- Holds a robot vacuum's roller in from below, lets dirt in and keeps rugs and cables out. Comes off without tools, weekly; 30,000 a year.
- Datum: the floor under the roller's middle; x along the roller, y to the rear; mm.
- Roller: axis z 22, core 17, tufts 44 across. No tuft is rooted within 4.3 of x ±22.5 and ±67.5. Its idle cap, 21 across, ends at x −109.5.
- Robot's floor: z 12 to 15, opening x ±115, y −23.5 to 40.
- Front edge: room above it for holds, 15 wide and 2.4 high, at x ±45.
- Rear: slots 15.4 wide at x ±75.5 lead to ledges, edge y 47.7, top z 18, with finger room behind.
- Rubber scraper: root 1.9 thick and 2.5 across its barbs, 225 long, at y 23.2, top z 13.
- Stay at least 5 above the floor.

The guard is a shallow ABS tray, 229 mm wide, that fills the opening with 0.4 mm to spare at its edges. Its lowest part is 6 mm above the floor.

Four bars stand where the roller has no tufts, and leave five windows 38 to 42 mm wide. Each bar is 3 mm wide and rises to 0.9 mm below the core, so a cable or a rug's edge can't be drawn in between.

Two fixed hooks catch the front edge; the rear swings up and snaps in. Each latch is a U-shaped spring, 1.5 mm thick, whose barb reaches 1.1 mm over its ledge. A single leg of 10 mm would be strained by 1.5 × 1.5 × 1.1 / 10² = 2.5 % each time, too much for ABS every week. The U spreads the bend over two legs, and its free end is the finger tab.

A groove holds the scraper behind the windows. At the idle end a rest carries the roller's cap, and a wall stops it from sliding off its drive.

The model, in CadQuery:

```python
"""Brush guard. Its origin lies on the floor, 91 behind the roller's middle: add 91 to y for the brief's y."""

import math
import cadquery as cq

WALL = 3
THIN = 2
DRAFT = 1
SLIGHT = 0.6
UNDER = 12
FLOOR = UNDER + WALL
BAY_X, BAY_FRONT, BAY_REAR = 115, -114.5, -51  # opening for the main brush
LATCH_X = 75.5
LATCH_LEDGE = -43.3
LATCH_CATCH = 18
LATCH_BARB = 1.1  # how far each latch's barb reaches over its ledge
HOOK_X, HOOK_WIDE = 45, 14  # the guard's front hooks
GUARD_Z, GUARD_OPEN, GUARD_END, BAR_PITCH, BAR_WIDE = 8, (-109.8, -72.2), 107, 45, 3
SCRAPER_Y = -67.8
SCRAPER_T = 1.8
SCRAPER_X = 112.5
SCRAPER_TOP = 13
BRUSH_AT = (-91, 22)
CORE_D = 17
CAP_D = 21
CAP_END = -109.5


def block(x0, x1, y0, y1, z0, z1, draft=DRAFT):
    """A block that has its full size at z0 and narrows toward z1 by the draft."""
    plan = cq.Workplane("XY", origin=((x0 + x1) / 2, (y0 + y1) / 2, z0)).rect(x1 - x0, y1 - y0)
    return plan.extrude(z1 - z0, taper=draft)


def along_x(points, x0, x1):
    """A section in (y, z), extruded from x0 to x1."""
    return cq.Workplane("YZ", origin=(x0, 0, 0)).polyline(points).close().extrude(x1 - x0)


def latch_section():
    """The guard's U-shaped spring with its barb, in (y, z)."""
    a, b, barb, top, t = BAY_REAR - 0.3, LATCH_LEDGE - 0.3, LATCH_LEDGE + LATCH_BARB, 29, 1.5
    corners = [
        (a - t, UNDER), (a, UNDER), (a + 0.3, top - t), (b - t - 0.3, top - t),
        (b - t, UNDER - 0.5), (b - 0.1, UNDER - 0.5), (b, LATCH_CATCH + 0.05), (barb, LATCH_CATCH + 0.05),
        (barb, LATCH_CATCH + 0.7), (b - 0.05, LATCH_CATCH + 4), (b - 0.15, top), (a - t + 0.4, top),
    ]
    return (
        cq.Sketch()
        .polygon([*corners, corners[0]])
        .vertices(">>Y[-2]")
        .fillet(2)
        .reset()
        .vertices(">Y")
        .fillet(3.4)
        .reset()
    )


def latch():
    spring = cq.Workplane("YZ", origin=(LATCH_X - 8, 0, 0)).placeSketch(latch_section()).extrude(16)
    return spring.intersect(block(LATCH_X - 7.3, LATCH_X + 7.3, -60, -35, UNDER - 1, 30, 0.5))


def guard_room():
    """The trough under the roller."""
    front, floor = BAY_FRONT + 0.4, GUARD_Z + THIN
    section = [
        (front + 1.8, FLOOR + 1), (front + 1.9, UNDER - 0.2), (GUARD_OPEN[0], floor),
        (GUARD_OPEN[1] + 0.5, floor), (SCRAPER_Y - 0.6, FLOOR + 1),
    ]
    return along_x(section, -BAY_X - 1, BAY_X + 1)


def make_brush_guard():
    x, front, rear, (open_front, open_rear), z = BAY_X - 0.4, BAY_FRONT + 0.4, BAY_REAR - 0.4, GUARD_OPEN, GUARD_Z
    body = [
        (front, FLOOR), (front + 0.1, UNDER - 1), (front + 3, z), (SCRAPER_Y, z), (SCRAPER_Y, z - 2),
        (-59.3, z - 2), (-56, z + 2), (rear - 0.1, z + 2), (rear, FLOOR),
    ]
    channel = [
        (-65.6, FLOOR + 1), (-65, z), (-60.2, z), (-57, z + 4), (rear - 1.8, z + 4), (rear - 1.7, FLOOR + 1),
    ]
    hook = [
        (front + y, FLOOR + up)
        for y, up in ((1.7, -1), (1.6, 1.9), (-1.6, 1.9), (-2.4, 0.8), (-2.4, 0.05), (0, 0.05), (0, 0), (0.3, -1))
    ]
    cap_low = BRUSH_AT[1] - CAP_D / 2 - 0.1

    corner = 4.8
    plan = (
        cq.Workplane("XY", origin=(0, 0, FLOOR))
        .moveTo(x, front - 1)
        .lineTo(x, rear + 0.2 - corner)
        .tangentArcPoint((-corner, corner))
        .hLineTo(-x + corner)
        .tangentArcPoint((-corner, -corner))
        .lineTo(-x, front - 1)
        .close()
        .extrude(z - 3 - FLOOR, taper=DRAFT)
    )
    guard = along_x(body, -x, x).intersect(plan)
    guard = guard.cut(guard_room())
    guard = guard.cut(along_x(channel, -x, x).intersect(block(-x + 3, x - 3, -70, -40, FLOOR + 1, z - 1)))

    edges = [-GUARD_END - BAR_WIDE / 2, *[(k - 1.5) * BAR_PITCH for k in range(4)], GUARD_END + BAR_WIDE / 2]
    for a, b in zip(edges, edges[1:]):
        guard = guard.cut(block(a + BAR_WIDE / 2, b - BAR_WIDE / 2, open_front, open_rear, z - 1, z + 3, 0))
    for at in edges[1:-1]:
        guard = guard.union(
            block(at - BAR_WIDE / 2, at + BAR_WIDE / 2, front + 1.2, SCRAPER_Y - 1.6,
                  z + THIN, BRUSH_AT[1] - CORE_D / 2 - 0.9)
        )

    # Slot for the scraper, wider at its mouth
    deep = SCRAPER_TOP - (z - 3)
    flare = deep * math.tan(math.radians(SLIGHT))
    guard = guard.cut(
        cq.Workplane("XY", origin=(0, SCRAPER_Y, z - 3))
        .rect(2 * (SCRAPER_X + flare), SCRAPER_T + 2 * flare)
        .extrude(deep, taper=SLIGHT)
    )

    # Rest and stop for the roller's cap, wall at the drive end, hooks and latches
    guard = (
        guard
        .union(block(CAP_END, -GUARD_END - 0.2, BRUSH_AT[0] - 4, BRUSH_AT[0] + 4, z + 1, cap_low))
        .union(block(CAP_END - 2.1, CAP_END - 0.2, BRUSH_AT[0] - 9, BRUSH_AT[0] + 9, z + 1, 18))
        .union(block(GUARD_END + 0.7, GUARD_END + 2.5, front + 1.5, open_rear + 4, z + 1, FLOOR - 0.6))
    )
    for part in (along_x(hook, HOOK_X - HOOK_WIDE / 2, HOOK_X + HOOK_WIDE / 2), latch()):
        guard = guard.union(part).union(part.mirror("YZ"))
    return guard


result = make_brush_guard()
```
